In a servo motor's stator, wires must not escape from a slot into the running gap or touch the iron at its mouth. Design the closure.

Radii are from the shaft axis. The slot mouth is 2 mm wide. Behind it, at 21.6 mm radius, the slot opens to 3.9 mm, and each side then leans outward by 10 degrees. A 0.2 mm insulating liner covers the sides and the slot's bottom but leaves the mouth side open. The stack is 80 mm long, and the liner stands out 3 mm at each end.

The inserting machine pushes the closure in lengthwise behind the coil, in the same stroke. Everything is varnished afterwards. The winding works at up to 700 V and is switched off at 155 °C. There are 18 slots in a motor, so 216,000 pieces a year.

A flat strip would cover the mouth but leave a path to the iron at the liner's edges. I use a U instead. Its back bridges the mouth, and its legs lie inside the liner and lap it by 3 mm, so that a wire meets insulation on every side.

The back is 3.4 mm wide outside, 0.7 mm more than the mouth on each side, so it cannot slip through. The legs lean out by 10° with the slot.

It is 0.35 mm thick: stiffer than the 0.2 mm liner, because it is pushed in from one end, yet thin enough to leave room for copper. At 86 mm it is as long as the liner and also stands out 3 mm at both ends.

The material is PET film, laminated with aramid for the winding's heat. It is drawn hot into a continuous U and cut to length, so one profile serves every piece without a separate forming step.

The part in build123d (millimetres):

```python
"""Slot wedge. z = 0 is the stack's front face; it is as long as the liner."""

from math import cos, radians, sin, tan
from build123d import *

STACK_L = 80
SLOTS = 18
SLOT_PITCH = 360 / SLOTS
TOOTH_W = 3.7
SLOT_SHOULDER = 21.6
VARNISH = 0.02
LINER_T = 0.2
LINER_CUFF = 3
WEDGE_T, WEDGE_R, WEDGE_LEG = 0.35, 0.25, 3  # a U inside the liner, whose legs it laps


def polar(radius, angle):
    return radius * cos(radians(angle)), radius * sin(radians(angle))


def rounded_outline(corners):
    """A polygon through corners (x, y, radius)."""
    with BuildSketch() as sketch:
        Polygon(*[c[:2] for c in corners], align=None)
        for x, y, radius in corners:
            if radius:
                fillet(sketch.vertices().sort_by_distance((x, y, 0))[0], radius)
    return sketch.face()


def slot_side(inset, x):
    """Half the width of a stator slot at x; the teeth have parallel sides."""
    lean = radians(SLOT_PITCH / 2)
    return x * tan(lean) - (TOOTH_W / 2 + inset) / cos(lean)


def wedge_corner():
    """Where the outsides of the wedge's back and of one leg would meet."""
    back = SLOT_SHOULDER + VARNISH
    return back, slot_side(2 * VARNISH + LINER_T, back)


def wedge_leg():
    """The length of a leg from that corner."""
    return WEDGE_LEG + (WEDGE_R + WEDGE_T) * tan(radians(45 - SLOT_PITCH / 4))


def wedge_section(grow=0.0):
    """grow thickens it toward the coil."""
    (x, y), thick, (along, across) = wedge_corner(), WEDGE_T + grow, polar(1, SLOT_PITCH / 2)
    tip = (x + (wedge_leg() + grow) * along, y + (wedge_leg() + grow) * across)
    half = [(x, y, WEDGE_R + WEDGE_T), (*tip, 0), (tip[0] + thick * across, tip[1] - thick * along, 0),
            (x + thick, slot_side(2 * VARNISH + LINER_T + thick, x + thick), WEDGE_R - grow)]
    return rounded_outline([*half, *[(u, -v, r) for u, v, r in reversed(half)]])


with BuildPart() as wedge:
    with BuildSketch(Plane.XY.offset(-LINER_CUFF)):
        add(wedge_section())
    extrude(amount=STACK_L + 2 * LINER_CUFF, dir=(0, 0, 1))

result = wedge.part
```
